Carries the works of a 230 V therapy console and closes its back. Datum: front wall x = 0, centre line y = 0, table z = 0.
- Housing bosses, tops at z = 15.5, for 2.9 mm screws: (-78, -94), (-78, 97), (-240, ±97).
- Housing's rear screw towers, to be cleared: 13.5 mm across at the deck, at (-266, ±106).
- Supply: M3 on 62 x 74, centre (-241, 40). Its screws may enter by 2 mm at most; deeper, they may touch live parts.
- Control board: M3 on 60 x 86, centre (-161, 54).
- Pump clamp: M3 on 24 x 62.6, centre (-233, -49), fitted from above only.
- Valve block: M3 at (-107, -43) and (-81, 87).
- Housing's rear opening: y = -77 to 87, up to z = 88; your outer face at x = -285.
- C14 inlet: cutout 47.5 x 27.5 at y = 40, z = 68. Earth stud M4 at y = 78, z = 70.

It carries about 1.3 kg, must be earthed, and lets out the heat of 48 W. 3,000 a year.

Mains and metal parts share one earth if they share one sheet, so deck and back panel are a single piece with one bend. Galvanised steel, 1.52 mm thick, holds pressed-in fasteners and needs no paint. Laser and brake need no tool of their own.

The deck is 208 mm wide and narrows at the back to 174 mm, the width of the upstand. That rises to z = 93 and overlaps the housing's opening by about 5 mm, so no gap shows.

Ten 3.4 mm holes pass screws for housing, supply and valve block. The supply's are M3 x 4 on two 0.5 mm washers each, so through this sheet they enter by 1.5 mm. Eight 4.2 mm holes take clinched standoffs for the board and clinch nuts for the pump clamp, whose screws can't be held from below. The inlet snaps into its cutout; the earth stud is pressed in beside it, which keeps that lead short. Ten slots of 3 by 36 mm let the warm air out.

The part in build123d (millimetres):

```python
"""Chassis. z = 0 is the deck's underside, 15.5 mm above the table."""

from build123d import *

LOW = (Align.CENTER, Align.CENTER, Align.MIN)


def rolled(frame, span, radius, thick, angle):
    """A band over span in y that starts at the frame's x = 0 with its inner face on z = 0, and curls down."""
    with BuildPart(mode=Mode.PRIVATE) as band:
        with BuildSketch(Plane.YZ):
            with Locations((sum(span) / 2, thick / 2)):
                Rectangle(span[1] - span[0], thick)
        revolve(axis=Axis((0, 0, -radius), (0, 1, 0)), revolution_arc=angle)
    return frame * band.part


SHELL_T = 2.5
FOOT_H = 5
FLOOR_Z = FOOT_H + SHELL_T
SHEET, SHEET_R = 1.52, 1.5
CHASSIS_Z = FLOOR_Z + 8
DECK_Z = CHASSIS_Z + SHEET
CHASSIS_FRONT, CHASSIS_BACK, CHASSIS_HALF, CHASSIS_STEP = -68, -285, 104, -250
REAR_Y = (-82, 92)
REAR_TOP = 93
CHASSIS_SCREWS = [(-78, -94), (-78, 97), (-240, -97), (-240, 97)]
REAR_VENTS, REAR_VENT = [(y, 62) for y in range(-66, 7, 8)], (3, 36)
INLET_AT = (40, 68)
INLET_CUT = (47.5, 27.5)
EARTH_AT = (78, 70)
CLINCH_D = 4.2
SUPPLY_AT = (-241, 40)
SUPPLY_HOLES = (62, 74)
BOARD_AT = (-161, 54)
BOARD_HOLES = (60, 86)
MANIFOLD_AT = (-94, 22)
MANIFOLD_SCREWS = [(-13, -65), (13, 65)]
PUMP_AT = (-233, -49)
PUMP_D = 38
SLEEVE_RUBBER = 3
CLAMP_HOLE = 8
CLAMP_R = PUMP_D / 2 + SLEEVE_RUBBER - 0.2  # it squeezes the rubber
CLAMP_SCREWS = [(x, side * (CLAMP_R + SHEET + CLAMP_HOLE)) for x in (-12, 12) for side in (-1, 1)]


def grid(at, size):
    return [(at[0] + x * size[0] / 2, at[1] + y * size[1] / 2) for x in (-1, 1) for y in (-1, 1)]


def moved(at, points):
    return [(at[0] + x, at[1] + y) for x, y in points]


def chassis_holes():
    """Centre and diameter of each hole in the deck."""
    plain = CHASSIS_SCREWS + grid(SUPPLY_AT, SUPPLY_HOLES) + moved(MANIFOLD_AT, MANIFOLD_SCREWS)
    pressed = grid(BOARD_AT, BOARD_HOLES) + moved(PUMP_AT, CLAMP_SCREWS)
    return [(at, 3.4) for at in plain] + [(at, CLINCH_D) for at in pressed]


bend = CHASSIS_BACK + SHEET + SHEET_R
with BuildPart() as chassis:
    with BuildSketch() as deck:
        Polygon((CHASSIS_FRONT, -CHASSIS_HALF), (CHASSIS_FRONT, CHASSIS_HALF), (CHASSIS_STEP, CHASSIS_HALF), (CHASSIS_STEP - 12, REAR_Y[1]), (bend, REAR_Y[1]),
                (bend, REAR_Y[0]), (CHASSIS_STEP - 12, REAR_Y[0]), (CHASSIS_STEP, -CHASSIS_HALF), align=None)
        fillet(deck.vertices().group_by(Axis.X)[-1], 4)
        for at, d in chassis_holes():
            with Locations(at):
                Circle(d / 2, mode=Mode.SUBTRACT)
    extrude(amount=SHEET)
    add(rolled(Pos(bend, 0, SHEET) * Rot(0, 180, 0), REAR_Y, SHEET_R, SHEET, 90))
    with BuildSketch(Plane.YZ.offset(CHASSIS_BACK)) as rear:
        with Locations((sum(REAR_Y) / 2, SHEET + SHEET_R)):
            Rectangle(REAR_Y[1] - REAR_Y[0], REAR_TOP - DECK_Z - SHEET_R, align=LOW[1:])
        fillet(rear.vertices().group_by(Axis.Y)[-1], 4)
        with Locations(*[(y, z - CHASSIS_Z) for y, z in REAR_VENTS]):
            SlotOverall(REAR_VENT[1], REAR_VENT[0], rotation=90, mode=Mode.SUBTRACT)
        with Locations((INLET_AT[0], INLET_AT[1] - CHASSIS_Z)):
            RectangleRounded(*INLET_CUT, 1, mode=Mode.SUBTRACT)
        with Locations((EARTH_AT[0], EARTH_AT[1] - CHASSIS_Z)):
            Circle(2, mode=Mode.SUBTRACT)
    extrude(amount=SHEET)

result = chassis.part
```
